To read a joint's output angle from behind, a rod carries a magnet through the hollow motor shaft. The magnet's outer face is zero; heights run toward the output.

- Magnet: 3 mm across, 3 mm long, magnetised across its diameter, bonded in the rod's end. A sensor chip faces it.
- Steadying bearing in the shaft: 4 mm bore, 7 to 9.5 mm. Rod and magnet must slide through it, unseen, whenever the output side is taken off.
- Shaft: 4.6 mm bore, turning at up to 3,000 rpm.
- Holder: 3 mm reamed bore from 72.5 to 79 mm, where a closed roof ends it. It must hold the rod fast.

The rod carries no load but the bearing's drag. Grease may reach its upper end. We need 1,000 a year.

The rod must not disturb the magnet that it carries, so it is austenitic stainless 303, which is practically non-magnetic and turns well. It starts as ground 4 mm bar. Only the ends are turned, close to the collet, as 79 mm of so thin a bar would bend under the tool.

At the lower end, 11 mm are reduced to 3.98 mm to slide in the bearing. The last 0.8 mm tapers to 3.6 mm to find the bore. A rod that lies against the shaft's wall is 0.31 mm off centre, so its tip still reaches 0.11 mm past the bore's edge. The ring's chamfer may not take up all of that: lower the rod without force, and rock it a little if it stops. A pocket of 3.05 mm, 3 mm deep, takes the magnet flush, so nothing stands out to catch.

The upper end is 3.015 mm thick, for 0.015 mm of interference in the holder. It is pressed to its 4 mm shoulder, which sets the magnet's height. The end stops 0.2 mm short of the roof, so the shoulder seats first.

CAD program (OpenSCAD, mm):

```openscad
// Sensing rod. Brings the output's angle through the motor shaft to the sensor chip. With its magnet it passes its bearing, so the output side lifts off.
// The solid's origin is the magnet's outer face; the Z_ heights below count from the joint's rear face, 8 mm further back

$fn = 96;

EDGE = 0.3;  // broken edges and seams
LEAD = 0.5;  // lead-in chamfers
CLOSE = 0.02;  // play of the rod in its bearing
BOND = 0.05;  // gap of a bonded seat
ROD_BEARING = [4, 7, 2.5, 4.8];  // MR74
Z_FLANGE_ROOF = 87;
ROD_D = 4;
ROD_HEAD_D = 3;
ROD_PRESS = 0.015;
Z_ROD_HUB = 80.5;
ROD_TAIL_D = ROD_BEARING[0] - CLOSE;
ROD_TAIL = 11;
ROD_TIP = [3.6, 0.8];  // the taper that finds the bearing: small end, length
Z_MAGNET = 8;  // gives the chip 75 mT, or 58 to 97 as the parts' tolerances shift it by 0.3 each way; it needs 40 to 100
MAGNET = [3, 3];

Z_ROD_TOP = Z_FLANGE_ROOF - 0.2;

// The turned outline, as [diameter, height]
ROD_OUTLINE = [
    [0, Z_ROD_TOP],
    [ROD_HEAD_D + ROD_PRESS - 2 * EDGE, Z_ROD_TOP],
    [ROD_HEAD_D + ROD_PRESS, Z_ROD_TOP - EDGE],
    [ROD_HEAD_D + ROD_PRESS, Z_ROD_HUB],
    [ROD_D, Z_ROD_HUB],
    [ROD_D, Z_MAGNET + ROD_TAIL + LEAD],
    [ROD_TAIL_D, Z_MAGNET + ROD_TAIL],
    [ROD_TAIL_D, Z_MAGNET + ROD_TIP[1]],
    [ROD_TIP[0], Z_MAGNET],
    [MAGNET[0] + BOND, Z_MAGNET],
    [MAGNET[0] + BOND, Z_MAGNET + MAGNET[1]],
    [0, Z_MAGNET + MAGNET[1]]
];

module rod() {
    rotate_extrude()
        polygon([for (p = ROD_OUTLINE) [p[0] / 2, p[1] - Z_MAGNET]]);
}

rod();
```
